A maroon thumb release holds the handle of a server drive tray shut. It turns 10° on an upright 3 mm pin; measure from that and the bay floor. The handle's end has a tooth, 2.6 to 10.1 up, with its point 9.9 right and 8.6 ahead of the pin; the face to be held runs from there forward and left at 42° to the tray's width. Above the handle an opening, up to 15.8 high and ending 18.5 right, is free for the thumb; the tray's front is about 17 ahead. A ledge over the pin, 10.8 to 13.6 up, ends 5 right and 10 ahead; that corner stops the button at rest, and the end of the spring's peg stops it at 10°. A coil spring 4.5 across sits on a fixed 3.2 mm peg, 10.5 right and 6.3 up, and backs on a wall 7.5 behind the pin. It gives 3.9 N at 7.5 long and 1.8 N/mm more. Release must take under 10 N, and shutting the handle must push the catch aside. V-0 plastic, 100,000 a year.

Thumb and tooth are at different heights, so the button has two storeys: a thumb piece 10.5 to 15.5 up, and an arm with the catch below it. Both are one injection moulding in maroon V-0 PC-ABS, parted between them.

The catch lies 0.3 mm off the tooth's face and overlaps it by 2.1, about 1.6 after rounding. Its nose is 13.3 mm from the pin, so 10° moves it 2.3 mm and frees the tooth. A ramp in front lets the shutting handle push it aside.

The thumb face is hollow and ribbed, and stands up to 4.7 mm proud at its outer end. Pressed 10.5 mm from the pin, level with the spring, it releases at about 6 N. At the inner edge, 5 mm out, that becomes 13 N, over the limit, so the proud end is there to draw the thumb outwards.

The spring's pocket is 5.1 mm wide, and its outer wall leans away by 10° to clear the coil when the button is pressed.

The model, in CadQuery:

```python
"""Button."""

from math import cos, radians, sin, tan
import cadquery as cq

SMALL_DRAFT = 1
WALL = 1.8
WEB_T = 1.2
INSIDE_R = 0.5
FRONT_WALL = 2.4
BACK_WALL = -2
PIN_BORE = 3.2
PIVOT = (-45, -14.5)
LEVER_Z = (2.6, 10.1)
LEVER_X = (-2, 72)
TOOTH_L, TOOTH_Y, TOOTH_RAKE, POINT_R = 2.4, -3.6, 42, 0.3  # its raked face pulls the catch in line with the button's pin
SLEEVE_R = 2.7
BUTTON_AT, BUTTON_SWING, BUTTON_HUB, CATCH_Z = (19.5, -9.5), 10, 3.2, 4
BUTTON_Z, BUTTON_SIDE, THUMB = (10.5, 15.5), 14.5, [(5, -18), (10.5, -18.6), (15.5, -21.1)]
GROOVES, GROOVE_R, GROOVE_H = [0.45, 0.75], 0.5, 4  # they rib the thumb face
THUMB_BACK, BUTTON_BACK, BUTTON_CORES = -6.5, BACK_WALL - BUTTON_AT[1], [(4.8, 0), (11.3, -3.2), (12, -10.7)]
CATCH_OVERLAP, CATCH_GAP, CATCH_RAMP, THROAT = 2.1, 0.3, (2, -3), 0.7
SPRING_X = 10.5
SPRING_Z = 6.3
SPRING_SEAT = 0
SPRING_ROOM = 5.1
SPRING_L = BUTTON_BACK - SPRING_SEAT


def outline(corners):
    """A closed wire from corners (x, y) or (x, y, radius)."""
    wire = cq.Wire.makePolygon([cq.Vector(c[0], c[1], 0) for c in corners], close=True)
    for x, y, radius in [c for c in corners if len(c) == 3]:
        corner = min(wire.Vertices(), key=lambda v: (v.Center() - cq.Vector(x, y, 0)).Length)
        wire = wire.fillet2D(radius, [corner])
    return wire


def placed(corners, at, turn):
    c, s = cos(radians(turn)), sin(radians(turn))
    return [(at[0] + x * c - y * s, at[1] + x * s + y * c) for x, y in corners]


foot, top = BUTTON_Z
point = (PIVOT[0] + LEVER_X[1] + TOOTH_L - BUTTON_AT[0], PIVOT[1] + TOOTH_Y - BUTTON_AT[1])
throat, nose = placed([(THROAT, -CATCH_GAP), (-CATCH_OVERLAP, -CATCH_GAP)], point, TOOTH_RAKE)
ramp, neck = (nose[0] + CATCH_RAMP[0], nose[1] + CATCH_RAMP[1]), PIVOT[1] - BUTTON_AT[1] + THROAT

# Thumb piece, hollowed from above where the tray's front covers it
button = (
    cq.Workplane("XY", origin=(0, 0, foot))
    .moveTo(*THUMB[0])
    .threePointArc(THUMB[1], THUMB[2])
    .lineTo(THUMB[2][0] + GROOVE_R, THUMB[2][1] + GROOVE_R)
    .lineTo(BUTTON_SIDE, THUMB[1][1])
    .lineTo(BUTTON_SIDE, THUMB_BACK)
    .lineTo(THUMB[0][0], THUMB_BACK)
    .close()
    .extrude(top - foot, taper=SMALL_DRAFT)
)
face = cq.Edge.makeThreePointArc(*[cq.Vector(x, y, 0) for x, y in THUMB])
grooves = (
    cq.Workplane("XY", origin=(0, 0, top))
    .pushPoints([face.positionAt(along) for along in GROOVES])
    .circle(GROOVE_R)
    .extrude(-GROOVE_H, taper=SMALL_DRAFT)
)
x0, x1 = THUMB[0][0] + WALL, BUTTON_SIDE - WALL
y0, y1 = THUMB[0][1] + FRONT_WALL, THUMB_BACK - WALL
hollow = (
    cq.Workplane("XY", origin=((x0 + x1) / 2, (y0 + y1) / 2, top))
    .placeSketch(cq.Sketch().rect(x1 - x0, y1 - y0).vertices().fillet(2 * INSIDE_R))
    .extrude(foot + WALL - top, taper=SMALL_DRAFT)
)
button = button.cut(grooves).cut(hollow)

# Arm and catch; ramps run right up to the points of catch and tooth, so the lever either latches or springs open
arm = outline([(*nose, POINT_R), ramp, (BUTTON_SIDE, ramp[1]), (BUTTON_SIDE, BUTTON_HUB), (-BUTTON_HUB, BUTTON_HUB, SLEEVE_R),
               (-BUTTON_HUB, -BUTTON_HUB, SLEEVE_R), (nose[0], neck), (*throat, POINT_R)])
arm_end = arm.offset2D(-(foot - CATCH_Z) * tan(radians(SMALL_DRAFT)), "intersection")[0]
button = button.union(
    cq.Workplane(
        obj=cq.Solid.makeLoft(
            [arm.moved(cq.Location((0, 0, foot))), arm_end.moved(cq.Location((0, 0, CATCH_Z)))], True
        )
    )
)

# Foot round the pin, hollows and the spring's seat, whose outer wall leans away by the button's swing to clear the coil
button = button.union(
    cq.Workplane("XY", origin=(0, 0, CATCH_Z)).circle(SLEEVE_R).extrude(LEVER_Z[0] - CATCH_Z)
)
inner, outer, lean = SPRING_X - SPRING_ROOM / 2, SPRING_X + SPRING_ROOM / 2, SPRING_L * tan(radians(BUTTON_SWING))
seat = (
    cq.Workplane("XY", origin=(0, 0, CATCH_Z))
    .polyline([(inner, SPRING_SEAT), (outer, SPRING_SEAT), (outer + lean, BUTTON_BACK), (inner, BUTTON_BACK)])
    .close()
    .extrude(SPRING_Z + SPRING_ROOM / 2 - CATCH_Z, taper=SMALL_DRAFT)
)
cores = (
    cq.Workplane("XY", origin=(0, 0, CATCH_Z))
    .pushPoints(BUTTON_CORES)
    .circle(WEB_T)
    .extrude(SPRING_Z + SPRING_ROOM / 2 - CATCH_Z, taper=SMALL_DRAFT)
)
pin = cq.Workplane("XY").circle(PIN_BORE / 2).extrude(top)

result = button.cut(seat).cut(cores).cut(pin)
```
